- Carries the left end of a sloping control panel above the hips of a walking robot. 200 a year, indoor use.
- Datum: x from the robot's middle, y to the rear, z up from the hip axis.
- Below: flat 2 mm beam, top face z = 44, with 3.4 mm holes for two M3 screws at x = 37, y = ±9. Their nuts sit in the leg's 2 mm bracket, which lies against the beam's underside. The screws are driven from above after the support is in place.
- Above: two hexagon standoffs, 5.5 mm across flats with M3 threads. Their lower ends stand at (58, -32.7, 63.9) and (58, 11.1, 107.7), on a plane that rises 45° to the rear. Their screws come from below.
- Three sleeved leads, 4.2 mm each, run up past x = 47 to 60, y = 15, and need tying at z = 66.
- Load: half of a 0.2 kg panel, plus key presses of about 3 N square to the slope.

The beam screws lie at x = 37 and the standoffs at x = 58, so the upright stands between them, centred on x = 46. Its foot turns inward and its seat outward. Nothing then covers the foot screws from above or the standoff screws from below.

One 2 mm aluminium blank, laser-cut and bent, gives all three faces. The foot is 38 mm deep. The upright widens towards the top to meet a 76 mm long seat on the 45° slope, which takes both standoffs, 62 mm apart, through 3.4 mm holes.

A large window lightens the upright and leaves an 8 mm rim. The rear rim doubles as the anchor for the leads: a cable tie passes through the window and round it at z = 66. The seat's outer edge has an 8 x 44 mm notch between the standoffs.

The model, in CadQuery:

```python
"""Left support."""

import cadquery as cq

T = 2  # aluminium sheet
BEND_R = 2  # inside
BEND = BEND_R + T  # outside
CORNER_R = 1.5
M3_CLEAR = 3.4
SIDES = (-1, 1)
HIP_PITCH = 106  # leg centre to leg centre
ARM_W = 38
LEG_REACH = 42
WEB_PITCH = (32, 18)  # beam screws at each hip: along x, along y
WEB_HOLES = [(i * WEB_PITCH[0] / 2, k * WEB_PITCH[1] / 2) for i in SIDES for k in SIDES]
BEAM_Z = LEG_REACH + T
SUPPORT_X = 46  # middle of the upright sheet
SUPPORT_FOOT_X = 30
SUPPORT_RIM, WINDOW_R, SEAT_NOTCH = 8, 4, (8, 44)
BOARD_W = 126
BOARD_H = 76
BOARD_T = 1.6
BOARD_Y, BOARD_Z, TILT = -19, 94, 45
POST_PITCH = (116, 62)
POSTS = [(i * POST_PITCH[0] / 2, k * POST_PITCH[1] / 2) for i in SIDES for k in SIDES]
STANDOFF_L = 10
SEAT_Z = -BOARD_T - STANDOFF_L
ON_PELVIS = cq.Location(cq.Vector(0, BOARD_Y, BOARD_Z), cq.Vector(1, 0, 0), TILT)


def bent(x, z, turn):
    """The section of a bent strip, from its free end at x, with its outer face at z.

    It bends into the upright sheet: up if turn is 1, down if it is -1.
    """
    flat = turn * (abs(SUPPORT_X - x) + T / 2 - BEND)
    return (
        cq.Workplane("XZ")
        .moveTo(x, z)
        .hLine(flat)
        .tangentArcPoint((turn * BEND, turn * BEND))
        .vLine(turn * T / 2)
        .hLine(-turn * T)
        .vLine(-turn * T / 2)
        .tangentArcPoint((-turn * BEND_R, -turn * BEND_R))
        .hLine(-flat)
        .close()
    )


HIP_SCREWS = [(s * HIP_PITCH / 2 + s * x, y) for s in SIDES for x, y in WEB_HOLES]  # on each side: two inner, two outer

half = BOARD_H / 2
low, high = BEAM_Z + BEND + T / 2, SEAT_Z - BEND - T / 2
slope = [(ON_PELVIS * cq.Location(cq.Vector(0, k * half, high))).toTuple()[0] for k in SIDES]

foot = (
    bent(SUPPORT_FOOT_X, BEAM_Z, 1)
    .extrude(ARM_W / 2, both=True)
    .edges("|Z and <X")
    .fillet(CORNER_R)
    .copyWorkplane(cq.Workplane("XY", origin=(0, 0, BEAM_Z + T)))
    .pushPoints(HIP_SCREWS[4:6])
    .hole(M3_CLEAR, T)
)

# The seat is made in the frame of the board, then tilted into place
notch = (
    cq.Workplane("XY", origin=(BOARD_W / 2, 0, SEAT_Z - T))
    .box(2 * SEAT_NOTCH[0], SEAT_NOTCH[1], T, centered=(True, True, False))
    .edges("|Z")
    .fillet(WINDOW_R)
)
seat = (
    bent(BOARD_W / 2, SEAT_Z, -1)
    .extrude(half, both=True)
    .edges("|Z and >X")
    .fillet(CORNER_R)
    .copyWorkplane(cq.Workplane("XY", origin=(0, 0, SEAT_Z)))
    .pushPoints(POSTS[2:])
    .hole(M3_CLEAR, T)
    .cut(notch)
)
seat = cq.Workplane(obj=seat.val().moved(ON_PELVIS))

outline = [(-ARM_W / 2, low), (ARM_W / 2, low), *[(y, z) for _, y, z in reversed(slope)]]
upright_plane = cq.Workplane("YZ", origin=(SUPPORT_X, 0, 0))
window = (
    cq.Workplane(upright_plane.plane)
    .polyline(outline)
    .close()
    .offset2D(-SUPPORT_RIM - WINDOW_R)
    .offset2D(WINDOW_R)
    .extrude(T, both=True)
)
upright = (
    cq.Workplane(upright_plane.plane)
    .polyline(outline)
    .close()
    .extrude(T / 2, both=True)
    .cut(window)
)

result = foot.union(upright).union(seat)
```
